Tyre for a light indoor robot, 6,000 a year. It rolls on smooth floors and table tops and must measure 38 mm across, because the speed and the gear clearance depend on it.

The rim is plastic, 21.8 mm in diameter and 13.0 mm wide between two flanges. These are 23.6 mm in diameter and 1.2 mm thick. The tyre is fitted by hand and must not creep or come off.

Each wheel carries up to 1.4 N. The robot turns on the spot with its wheels running opposite ways, so the tyre scrubs sideways a little each time. Grip matters, since the two wheels do all the driving and braking.

From the tyre's middle plane, the inboard side is free to 8.2 mm, where a fixed shaft ends.

Grip on smooth floors points to natural rubber, pressed in a mould round a loose ring core.

The bore is 20.8 mm, so the tyre stretches by 1 mm, nearly 5 %, and grips the rim without glue. Its bead fills the 13 mm between the flanges. Above them the sides widen to about 15.8 mm, which leaves 0.3 mm to the limit inboard.

The tread is a round crown of 8.3 mm radius. Only a narrow band touches the floor, which keeps scrubbing low when the robot turns on the spot.

A solid section would hardly yield under 1.4 N, so a round hollow, 9.4 mm across, opens to the bore and leaves 2.8 mm under the tread. The opening also lets the core out: the cured tyre is peeled off it. Six shallow grooves, 0.3 mm deep, run round the tread.

The part in FreeCAD (millimetres):

```python
"""Tyre."""

import math
import FreeCAD as App
import Part
from FreeCAD import Vector

SIDES = (1, -1)  # left, right
TYRE_D = 38
TYRE_W = 16.6
TYRE_WALL = 2.8
TYRE_STRETCH = 1  # on the rim's diameter
TREAD_ANGLES = (7, 21, 35)
TREAD_W = 0.7
TREAD_DEPTH = 0.3
RIM_D = 21.8
RIM_W = 15.4
FLANGE_D = 23.6
FLANGE_T = 1.2


def polar(radius, radians):
    return radius * math.cos(radians), radius * math.sin(radians)


def tyre_hollow():
    """Centre and radius of the hollow's section."""
    radius = TYRE_W / 2 - TYRE_WALL - 0.8
    return TYRE_D / 2 - TYRE_WALL - radius, radius


def on_circle(x, z, radius, radians):
    """Point of a circle in the XZ plane."""
    dx, dz = polar(radius, radians)
    return Vector(x + dx, 0, z + dz)


def arc(start, middle, end):
    return Part.Arc(start, middle, end).toShape()


crown = TYRE_W / 2
centre, bead = TYRE_D / 2 - crown, RIM_W / 2 - FLANGE_T
lip = FLANGE_D / 2 + 0.1
hollow_at, hollow_r = tyre_hollow()
inner = (RIM_D - TYRE_STRETCH) / 2
mouth = math.sqrt(hollow_r**2 - (hollow_at - inner) ** 2)

# Rounding between the lip and the crown
round_r = 1.2
round_x = lip + round_r
round_z = math.sqrt((crown - round_r) ** 2 - (round_x - centre) ** 2)
shoulder = math.atan2(round_z, round_x - centre)

# Half the angle that a groove takes from the crown
groove_at = crown + TREAD_W / 2 - TREAD_DEPTH
groove_half = math.acos((crown**2 + groove_at**2 - (TREAD_W / 2) ** 2) / (2 * crown * groove_at))

# Upper rounding, then down the tread to the lower rounding
angle = shoulder
point = on_circle(centre, 0, crown, angle)
edges = [arc(Vector(lip, 0, round_z), on_circle(round_x, round_z, round_r, (math.pi + shoulder) / 2), point)]
for degrees in sorted([s * a for a in TREAD_ANGLES for s in SIDES], reverse=True):
    groove = math.radians(degrees)
    start = on_circle(centre, 0, crown, groove + groove_half)
    end = on_circle(centre, 0, crown, groove - groove_half)
    edges.append(arc(point, on_circle(centre, 0, crown, (angle + groove + groove_half) / 2), start))
    edges.append(arc(start, on_circle(centre, 0, groove_at - TREAD_W / 2, groove), end))
    angle, point = groove - groove_half, end
end = on_circle(centre, 0, crown, -shoulder)
edges.append(arc(point, on_circle(centre, 0, crown, (angle - shoulder) / 2), end))
edges.append(arc(end, on_circle(round_x, -round_z, round_r, -(math.pi + shoulder) / 2), Vector(lip, 0, -round_z)))

# Lower bead, hollow and upper bead
lower = [
    Vector(lip, 0, -round_z),
    Vector(lip, 0, -bead),
    Vector(inner, 0, -bead),
    Vector(inner, 0, -mouth),
]
upper = [
    Vector(inner, 0, mouth),
    Vector(inner, 0, bead),
    Vector(lip, 0, bead),
    Vector(lip, 0, round_z),
]
edges += Part.makePolygon(lower).Edges
edges.append(arc(lower[-1], Vector(hollow_at + hollow_r, 0, 0), upper[0]))
edges += Part.makePolygon(upper).Edges

section = Part.Face(Part.Wire(edges))
tyre = section.revolve(Vector(0, 0, 0), Vector(0, 0, 1), 360)

result = tyre
Part.show(result)
```
